- Drives the arms of a camera lift through a bronze wheel, and must hold them with the motor off.
- Wheel: module 1.25, 36 teeth, 10 wide, for a right-hand worm. Its axis crosses 30.5 mm from the worm's. One turn of the worm moves it by one tooth.
- Datum: the wheel's middle, along the worm's axis. Two angular-contact bearings, 10 x 26 x 8 mm, start 21 mm to either side.
- Everything goes in from the rear, through the 26 mm bearing bore. The front bearing is already in place.
- Gear motor in front: a 6 mm shaft with two flats 4 apart on its last 6 mm, which ends 45 mm ahead of the datum. The way there is 16 mm wide.
- 1250 N of thrust at worst, in both directions; 1.2 N m; 30 rpm.
- Greased and dry. 50 a year.

The wheel's pitch diameter is 45 mm, so a 30.5 mm centre distance leaves 16 mm for the worm. One start of module 1.25 gives a lead angle of atan(1.25 / 16) = 4.5°. It holds as long as the friction stays above 0.08; strong vibration on fresh grease has to be tried.

The material is 42CrMo4, hardened, with polished flanks against the bronze. It is turned in one piece, and the thread is cut with a form tool over 26 mm.

Necks of 12.7 mm on either side end in shoulders at 21 mm, which pass the thrust to the bearings' inner rings. The rear journal is 10.01 mm and pressed. The front one is 9.99 mm, because it has to slide into a bearing that is already in the housing.

A 9.6 mm nose runs forward to the motor. Its end has a slot 8.2 x 4.1 mm, 6 deep. The shaft's flats drive it. The spare length of the slot lets the two axes differ a little along it, but across it there is only 0.05 mm to either side. A greater offset loads the motor's bearing twice a turn, so the motor has to be lined up with the worm within 0.05 mm when it is fitted.

The nose ends 50.5 mm ahead of the wheel's middle, and the slot's floor lies at 44.5 mm. The motor's shaft ends at 45 mm and the shoulders of its flats lie at 51 mm, so 0.5 mm is free at both places, and 5.5 mm of the flats drive. A nose of 51 mm with the same slot would touch at both, and a shaft that is slightly long would then take the worm's thrust into the gearhead.

The part in CadQuery (millimetres):

```python
"""Worm. Single start, right-handed; the groove's middle lies on +x at z = 0."""

import math
import cadquery as cq

SNUG = 0.01  # the rear journal is this much over its bearing's bore, the front one as much under
LEAD = 0.5  # lead-in chamfer
B7000 = (10, 26, 8)
ARM_PIVOT = (118, 70)
WORM_M = 1.25
WORM_D = 16
WORM_L = 26
WORM_SPAN = 21
WORM_NOSE_Y = 67.5  # leaves the motor's shaft 0.5 free at its end and at the shoulders of its flats


def section(*points):
    """Half section of a round piece through (r, z) points, to revolve about z."""
    return cq.Workplane("XZ").polyline(points).close()


WORM_NOSE, WORM_SOCKET = WORM_NOSE_Y - ARM_PIVOT[0], (8.2, 4.1, 6)
WORM_ROOT, WORM_TIP, WORM_LEAD = WORM_D / 2 - 1.25 * WORM_M, WORM_D / 2 + WORM_M, math.pi * WORM_M
WORM_GAP = WORM_LEAD / 2 + 0.06 - 2.5 * WORM_M * math.tan(math.radians(20))  # width of the groove at its root


def worm_blank():
    """z runs backward from the middle of the thread; the front journal slides into its bearing. The two angular-contact bearings lie face to face."""
    r, front, slim, end, half = (B7000[0] + SNUG) / 2, (B7000[0] - SNUG) / 2, B7000[0] / 2 - 0.2, WORM_SPAN + B7000[2], WORM_L / 2
    neck = WORM_ROOT - 0.1
    return section((0, WORM_NOSE), (slim, WORM_NOSE), (slim, -end - 0.2), (front, -end), (front, -WORM_SPAN), (neck, -WORM_SPAN), (neck, -half), (WORM_TIP, 1 - half), (WORM_TIP, half - 1),
                   (neck, half), (neck, WORM_SPAN), (r, WORM_SPAN), (r, end - LEAD), (r - LEAD, end), (0, end)).revolve(360, (0, 0, 0), (0, 1, 0))


flare = (WORM_TIP + 0.2 - WORM_ROOT) * math.tan(math.radians(20))
gap = section((WORM_ROOT, -WORM_GAP / 2), (WORM_TIP + 0.2, -WORM_GAP / 2 - flare), (WORM_TIP + 0.2, WORM_GAP / 2 + flare), (WORM_ROOT, WORM_GAP / 2))
helix = cq.Wire.makeHelix(WORM_LEAD, WORM_LEAD, WORM_D / 2)
turn = gap.sweep(cq.Workplane(obj=helix), isFrenet=True)

worm = worm_blank()
for k in range(-4, 4):
    worm = worm.cut(turn.translate((0, 0, k * WORM_LEAD)))
socket = cq.Workplane("XY", origin=(0, 0, WORM_NOSE)).slot2D(*WORM_SOCKET[:2]).extrude(WORM_SOCKET[2])

result = worm.cut(socket)
```
